A levelling rod runs beside a robot's upper arm, between two pins 680 mm apart. Your part is the length between its two end eyes. Each eye has a flat weld face 30 mm wide and 32 mm thick, 45 mm from its pin, and may be turned to suit.

Take the straight line between the pins as datum. At one end of travel a lug on the arm rises 14 mm past that line, from 130 to 210 mm from the lower pin. At the other end of travel a hub comes within 25 mm of the line, on the same side, 520 mm from the lower pin. When a stop is hit at full speed, its buffer gives by 8 mm and the arm swings 4° further: the lug then rises 24 mm past the line, from 140 to 220 mm, and the hub comes within 13 mm. The far side is free.

The rod pushes or pulls with up to 12.6 kN when a stop is hit. It will be welded and painted, and it works in oil mist. Yearly need: 300.

A straight rod would run into the lug, so this one bows 43 mm to the free side. With 30 mm square tube the inner face then lies 28 mm past the pin line, about 14 mm clear of the lug as the arm meets its stop. The full-speed hit sets the size: the lug then rises 24 mm, which leaves 4 mm, where a bow of 33 mm would let it run 6 mm into the tube. Should the rod pull with 12.6 kN at that moment, the bow flattens by 2 to 3 mm beside the lug, and the tube still clears it.

The bow has a price: the load acts 43 mm off the tube's middle. With a 3 mm wall the stress is 12,600 / 301 + 12,600 x 43 / 2,340 = 273 MPa, and just under 300 as the bow grows under load. S235 would yield, so the tube is S355.

Two bends of 20° at a radius of 100 mm make the shape. They are alike at both ends, so the rod has no wrong way up. About 63 mm stays straight beyond each bend, where the eye is welded on. The 30 mm side matches the eye's weld face. A 6 mm hole in one wall lets gas out during welding.

CAD program (FreeCAD, mm):

```python
"""Rear rod tube."""

import math
import FreeCAD as App
import Part
from FreeCAD import Vector

UPPER_ARM = 680
EYE_REACH = 45
REAR_TUBE = (30, 3, 6)
ROD_BOW, ROD_KINK, ROD_BEND_R = 43, 20, 100  # clears the arm's lug by 4 mm in a full-speed hit
VENT = 6
X, Z = Vector(1, 0, 0), Vector(0, 0, 1)


def polar(radius, angle):
    return Vector(radius * math.cos(math.radians(angle)), radius * math.sin(math.radians(angle)), 0)


def rounded_square(size, radius):
    """A face across the x axis, centred on the origin."""
    half = size / 2
    flat = half - radius
    mid = flat + radius * math.sqrt(0.5)
    side = Part.LineSegment(Vector(0, half, -flat), Vector(0, half, flat)).toShape()
    corner = Part.Arc(Vector(0, half, flat), Vector(0, mid, mid), Vector(0, flat, half)).toShape()
    edges = [e.rotated(Vector(), X, 90 * i) for i in range(4) for e in (side, corner)]
    return Part.Face(Part.Wire(edges))


def square_tube(size, wall, corner):
    return rounded_square(size, corner).cut(rounded_square(size - 2 * wall, corner - wall)).Faces[0]


KINK_AT = Vector(ROD_BOW / math.tan(math.radians(ROD_KINK)), ROD_BOW, 0)
tangent = ROD_BEND_R * math.tan(math.radians(ROD_KINK / 2))
bend_end = KINK_AT + Vector(tangent, 0, 0)
bend_centre = bend_end - Vector(0, ROD_BEND_R, 0)

# The middle runs straight between the bends; both ends are alike
section = square_tube(*REAR_TUBE).translated(bend_end)
middle = section.extrude(Vector(UPPER_ARM - 2 * bend_end.x, 0, 0))
bend = section.revolve(bend_centre, Z, ROD_KINK)
end_length = KINK_AT.Length - tangent - EYE_REACH
end = section.rotated(bend_centre, Z, ROD_KINK).extrude(polar(-end_length, ROD_KINK))
other_side = [s.mirror(Vector(UPPER_ARM / 2, 0, 0), X) for s in (bend, end)]
tube = middle.multiFuse([bend, end, *other_side]).removeSplitter()

# for welding
vent_depth = REAR_TUBE[1] + 1
vent = Part.makeCylinder(VENT / 2, vent_depth, Vector(KINK_AT.x + ROD_BEND_R, ROD_BOW, REAR_TUBE[0] / 2 - vent_depth))

result = tube.cut(vent)
Part.show(result)
```
